A lidar stands on a tubular post on the nose of an outdoor robot. Design the piece that closes the top of the post and carries the lidar.

Seen from the centre of the lidar's flat underside:
- The lidar is 112 mm across. It has one M6 thread in the middle, 12 mm deep, and two holes for 4 mm dowels, 44.45 mm ahead and behind.
- Its cable plug, up to 23 mm across the corners, hangs down 25 mm to the side.
- The post is an aluminium tube 95.25 mm across. Its mouth is bored to 90 mm, 13 mm deep, with four 4.5 mm holes evenly round it, 6 mm below the rim, the first 45 degrees from straight ahead.
- The lidar must come off with its cable still reachable, and go back facing the same way.
- A passer-by may push with 180 N at the lidar's top, 108 mm up.
- 200 a year.

The lidar's only screw comes from below, so it has to be tightened before the post is closed. I therefore make a plug that is screwed to the lidar first and then dropped into the post.

It is turned from 6061. A flange 112 mm across and 8 mm thick matches the lidar and rests on the rim. A spigot of 89.8 mm, 12 mm long, enters the 90 mm bore. Four radial M4 threads stand halfway down the spigot; three meet the post's holes as given, and the fourth needs its hole moved, as told below. The rim lies 8 mm below the lidar, so the push gives 180 x 0.116 = 20.9 N m there, or about 220 N across the rim, which these screws hold easily.

The middle has a 6.6 mm hole for the M6 screw. Two tight dowel holes, 5.5 mm deep, fix the lidar's direction on the plug. Four evenly spaced threads would also let the plug go in a quarter or half turn out, and the robot would then see obstacles on the wrong side. So the rear thread on the cable's side stands 10 degrees nearer to straight behind, 8.3 mm at the post's face. I ask the post's designer to move the matching hole by as much the same way; all four screws then go in one way only. A 24 mm hole, 25 mm off centre, lets the cable plug through. With the radial screws out, lidar and plug lift off together and bare the cable.

CAD program (FreeCAD, mm):

```python
"""Post plug."""

import FreeCAD as App
import Part
from FreeCAD import Vector
from math import cos, radians, sin

UP = Vector(0, 0, 1)
PITCH = {2: 0.4, 2.5: 0.45, 3: 0.5, 4: 0.7, 5: 0.8, 6: 1.0, 8: 1.25, 10: 1.5}  # ISO 261 coarse
TIGHT_BORE = -0.02
POST_D = 95.25
POST_SEAT = 90


def polar(r, angle):
    return r * cos(radians(angle)), r * sin(radians(angle))


def radial(r, count, z, start=45):
    return [(Vector(*polar(r, a), z), Vector(*polar(1, a), 0)) for a in (start + 360 * i / count for i in range(count))]


POST_PLUG = [(6.6, -20), (POST_SEAT - 0.2, -20, 0.5), (POST_SEAT - 0.2, -8), (112, -8, 1), (112, 0, 0.5), (6.6, 0)]
PLUG_SCREWS = radial(POST_D / 2, 1, -14, 55) + radial(POST_D / 2, 4, -14)[1:]  # the first is 10 degrees out of step, as its hole in the post must be, so that all four go in one way only
LIDAR_PINS = [(Vector(0, y, 0), UP) for y in (-88.9 / 2, 88.9 / 2)]


def chamfered(profile):
    """The corners (radius, z) of a turned profile, with its chamfers cut."""
    corners, out = [Vector(p[0] / 2, 0, p[1]) for p in profile], []
    for i, (corner, p) in enumerate(zip(corners, profile)):
        ends = (corners[i - 1], corners[(i + 1) % len(corners)])
        out += [corner + (end - corner).normalize() * p[2] for end in ends] if len(p) > 2 else [corner]
    return out


def turned(profile):
    points = chamfered(profile)
    face = Part.Face(Part.makePolygon(points + points[:1]))
    return face.revolve(Vector(0, 0, 0), UP, 360)


def drill(shape, places, d, depth):
    for point, way in places:
        shape = shape.cut(Part.makeCylinder(d / 2, depth, point, way * -1))
    return shape


def tap(shape, places, m, depth, blind=False):
    """Threads at their major diameter; a blind one has its core hole three pitches deeper."""
    shape = drill(shape, places, m, depth)
    if blind:
        shape = drill(shape, places, round(m - PITCH[m] + 0.01, 1), depth + 3 * PITCH[m])
    return shape


p = turned(POST_PLUG)
p = tap(p, PLUG_SCREWS, 4, 12, blind=True)
p = drill(p, LIDAR_PINS, 4 + TIGHT_BORE, 5.5)
p = drill(p, [(Vector(25, 0, 0), UP)], 24, 20)

result = p
Part.show(result)
```
